- Roofs the chamber of a diaphragm vacuum pump and holds its two valves.
- Datum: middle of the underside; x along the gas's way, z up; mm.
- Below: a flat deck whose recess, diameter 57.2, holds the diaphragm's rim. Inside diameter 52 the diaphragm moves; its rocking middle, diameter 30, reaches z = 2.67. From there out to diameter 52 runs its web, moulded as an arch 1.6 high. Dead volume costs vacuum.
- Above: head plate, 58 square, at z = 7.5. M3 screws come down at y = ±10 through recesses 7.5 wide, 2.5 deep. A keyhole of diameter 2.8 lies at (20.5, 20.5).
- Rubber valve discs at x = −14 (inlet) and 14 (outlet): diameter 20.6, rim 2 thick, squeezed 20%. Two flaps, 0.8 thick, diameter 12, hang on a bridge 2.4 × 23.6 along y, with a hole of diameter 1.5 in its middle. Inlet flaps tip down 13°; outlet flaps seat on this part.
- Four M4 screws, pitch 49, clamp with 840 N.
- Full vacuum or 0.5 bar gauge; water and ethanol vapour.
- 10,000 a year.

Chamber roof and valve pockets need exact shapes on both faces, which a mould gives without machining. PPS-GF40 stays stiff under the clamp load and suits water and ethanol vapour.

- **Roof:** the dish is 2.9 mm deep, about 0.2 mm clear of the rocking diaphragm. Above it the wall is 2.2 mm thick, and ribs carry the load between cored cells.
- **Valve pockets:** 1.6 mm deep, so the 2 mm rims are squeezed by 20%. Notches for the bridge's ends set each disc's angle.
- **Inlet:** the flaps have 1.1 mm to drop. Two 3.4 mm holes lie under the bridge, where a dropped flap cannot shut them.
- **Outlet:** four 2.6 mm holes in a flat seat, which the flaps overlap by 0.8 mm. They are only 3.4 mm long, to save dead volume.
- **Screws:** the brass inserts need holes 5 mm deep. From the joint these would end at z = 2.5 and break into the chamber, so they start on spigots 2.5 mm high.
- **Key:** one off-centre pin lets the plates close one way only.

The part in CadQuery (millimetres):

```python
"""Intermediate plate. Origin at the middle of the underside, which is dished as the chamber's roof."""

import math

import cadquery as cq

HEAD = 58
HEAD_SCREW_PITCH = 49
DECK = 117
JOINT = 124.5
PLATE_H = JOINT - DECK
CENTRE_SCREW_Y = 10
SPIGOT_D = 7.2
SPIGOT_H = 2.5
KEY, KEY_D, KEY_H = (20.5, 20.5), 2.4, 2  # the plates shut one way round only
VALVE_X = 14
VALVE_D = 20.6
VALVE_POCKET = 1.6
FLAP_D = 12
FLAP_T = 0.8
BRIDGE_W = 2.4
EARS_L, SEAT_HOLE, SEAT_PITCH = VALVE_D + 3, 2.6, 5  # ears set a disc's bridge true to the holes under it
CHAMBER_D, CHAMBER_FLAT_D, CHAMBER_H, CHAMBER_R = 52, 41.6, 2.9, 4
SHELF_D, SHELF_H = 48.4, 0.3  # inner edge of the roof's shallow rim, on which the web rolls

corners = [(x * HEAD_SCREW_PITCH / 2, y * HEAD_SCREW_PITCH / 2) for x in (-1, 1) for y in (-1, 1)]
centre_screws = [(0, -CENTRE_SCREW_Y), (0, CENTRE_SCREW_Y)]
valves = [(-VALVE_X, 0), (VALVE_X, 0)]


def level(z, x=0):
    return cq.Workplane("XY", origin=(x, 0, z))


def rib_cells(valve_boss, screw_boss, port_rib):
    """The cored cells between the ribs of a plate."""
    cells = cq.Sketch().rect(HEAD - 4.4, HEAD - 4.4)
    for k, mode in ((1.1, "s"), (0.9, "a")):  # a diamond of ribs ties the four bosses
        x, y = k * VALVE_X, k * CENTRE_SCREW_Y
        cells = cells.polygon([(x, 0), (0, y), (-x, 0), (0, -y), (x, 0)], mode=mode)
    cells = (
        cells.push(corners).rect(13, 13, mode="s").reset()
        .push([(0, -18.8), (0, 18.8)]).rect(HEAD, 1.6, mode="s").reset()
        .push([(9.4 * i, y) for i in range(-2, 3) for y in (-20, 20)]).rect(1.6, 26, mode="s").reset()
        .push(valves).circle(valve_boss, mode="s").reset()
        .push([(-(HEAD - 10) / 2, 0), ((HEAD - 10) / 2, 0)]).rect(10, port_rib, mode="s").reset()
        .push(centre_screws).circle(screw_boss, mode="s").reset()
        .clean()
    )
    return [cell for cell in cells.faces().vals() if cell.Area() > 20]


def core(cell, depth, taper):
    """A cell cored down from the top of the plate, narrowing with depth."""
    top = cell.outerWire()
    bottom = top.offset2D(-depth * math.tan(math.radians(taper)), "intersection")[0]
    return cq.Solid.makeLoft(
        [
            top.moved(cq.Location((0, 0, PLATE_H))),
            bottom.moved(cq.Location((0, 0, PLATE_H - depth))),
        ]
    )


def chamber():
    """The roof follows the arched web at the top of its stroke."""
    section = (
        cq.Sketch()
        .polygon(
            [
                (0, 0),
                (CHAMBER_D / 2, 0),
                (SHELF_D / 2, SHELF_H),
                (CHAMBER_FLAT_D / 2, CHAMBER_H),
                (0, CHAMBER_H),
                (0, 0),
            ]
        )
        .vertices(cq.selectors.BoxSelector((1, SHELF_H / 2, -1), (CHAMBER_D, CHAMBER_H + 1, 1)))
        .fillet(CHAMBER_R)
        .reset()
    )
    return cq.Workplane("XZ").placeSketch(section).revolve(360, (0, 0, 0), (0, 1, 0))


pocket, cells = PLATE_H - VALVE_POCKET, rib_cells(VALVE_D / 2 + 1.4, SPIGOT_D / 2 + 0.4, 4)
flap, dish = pocket + (VALVE_POCKET - FLAP_T) / 2, chamber()

outline = cq.Sketch().rect(HEAD, HEAD).vertices().fillet(1).reset()
plate = cq.Workplane("XY").placeSketch(outline).extrude(PLATE_H, taper=0.6)
plate = plate.cut(cq.Compound.makeCompound([core(cell, PLATE_H - 2.5, 1) for cell in cells]))
plate = plate.union(
    cq.Workplane(
        obj=cq.Solid.makeCone(CHAMBER_D / 2 + 0.5, CHAMBER_FLAT_D / 2 + 0.5, CHAMBER_H, cq.Vector(0, 0, 2.2))
    )
)
plate = plate.cut(dish)

# valve pockets and seats
plate = plate.cut(level(pocket).pushPoints(valves).circle(VALVE_D / 2 + 0.2).extrude(VALVE_POCKET))
plate = plate.cut(level(pocket).pushPoints(valves).rect(BRIDGE_W + 0.4, EARS_L + 0.6).extrude(VALVE_POCKET))

# inlet: room for the flaps to drop; the holes lie under the bridge, where no flap can cover them
inlet = level(flap, -VALVE_X)
plate = (
    plate.cut(inlet.circle(FLAP_D / 2 + 1).extrude(-1.1))
    .union(level(flap, -VALVE_X).circle(1.5).extrude(-1.1))
    .cut(level(flap, -VALVE_X).pushPoints([(0, -5), (0, 5)]).circle(1.7).extrude(-flap))
)

# outlet: flat seat, four holes
plate = plate.union(level(flap, VALVE_X).circle(FLAP_D / 2 + 0.5).extrude(-1)).cut(
    level(flap, VALVE_X).rarray(SEAT_PITCH + 1, SEAT_PITCH, 2, 2).circle(SEAT_HOLE / 2).extrude(-flap)
)

plate = plate.union(level(flap).pushPoints(valves).circle(0.7).extrude(FLAP_T - 0.1))  # centring pins

plate = plate.union(level(PLATE_H + SPIGOT_H).pushPoints(centre_screws).circle(SPIGOT_D / 2).extrude(-SPIGOT_H))
plate = plate.cut(level(PLATE_H + SPIGOT_H).pushPoints(centre_screws).circle(2).extrude(-5))  # for the inserts

plate = plate.union(
    cq.Workplane(obj=cq.Solid.makeCone(KEY_D / 2, KEY_D / 2 - 0.1, KEY_H, cq.Vector(*KEY, PLATE_H)))
)
for x, y in corners:
    plate = plate.cut(cq.Workplane(obj=cq.Solid.makeCone(2.25, 2.35, PLATE_H, cq.Vector(x, y, 0))))

result = plate
```
